We need a holder for the shaft seal that keeps gear grease out of the motor in a robot joint. The datum is the gear's seat in the housing, positive toward the motor.

The housing has a recess 94 mm across and 2 mm deep, open to the gear side. The gear's brim covers it from 45 mm radius outward and must bear on the housing alone. Further in, the gear's thin diaphragm flexes at −0.4 mm, from 31 to 45 mm radius; inside that there is free room. The seal measures 38 × 48 × 4 mm and belongs from −4 to 0 mm. The shaft with its wear sleeve is 38.6 mm thick and turns at up to 3,600 rpm. It has a 54 mm collar at +5 mm. Motor windings start at +3 mm.

Only seal drag loads the holder. It should come out with the shaft during repair.

The load is seal drag alone, so this is a light aluminium ring turned from thick tube.

A flat rim fills the recess and is 0.04 mm larger than it on the diameter, a light press fit. The rim is 1.8 mm thick in a 2 mm recess. Its face therefore lies 0.2 mm below the gear's seat: the brim keeps it from walking out but clamps only on the housing. The same step leaves 0.6 mm to the flexing diaphragm.

A hub 52 mm across reaches down to −4 mm round the seal with a 2 mm wall, well inside the diaphragm. Behind the seal a shoulder narrows to 40 mm. It stops the seal at 0 mm and clears the sleeve by 0.7 mm. It is also smaller than the shaft's collar, so pulling the shaft toward the gear side draws the carrier out.

The part in OpenSCAD (millimetres):

```openscad
// Large seal carrier.
//
// z runs from the joint's output face toward the motor; the gear's seat, the brief's datum, lies at z = 44.

$fn = 180;

LEAD_IN = 0.5;
PRESS = 0.02;  // on the radius
hub_z = 10;  // output flange
gear_length = 34;  // hat-type strain wave unit
seal_r = 19;
seal_od = 48;
carrier_r = 47;
carrier_t = 2;
SEAL_W = 4;
CARRIER_SUNK = 0.2;  // the seal carrier's rim lies below the gear's seat, so that the brim bears on the housing alone

seat = hub_z + gear_length;  // the gear's brim lies here

// A light press fit under the gear's brim; the shaft's collar draws it out.
module seal_carrier_profile() {
    low = seat - SEAL_W;
    face = seat + CARRIER_SUNK;
    top = seat + carrier_t;
    r = seal_od / 2;
    rim_r = carrier_r + PRESS;
    chamfer = 0.3;

    polygon([
        [r, low + LEAD_IN],
        [r + LEAD_IN, low],
        [r + 2, low],
        [r + 2, face],
        [rim_r, face],
        [rim_r, top - chamfer],
        [rim_r - chamfer, top],
        [seal_r + 1, top],
        [seal_r + 1, seat],
        [r, seat]
    ]);
}

rotate_extrude()
    seal_carrier_profile();
```
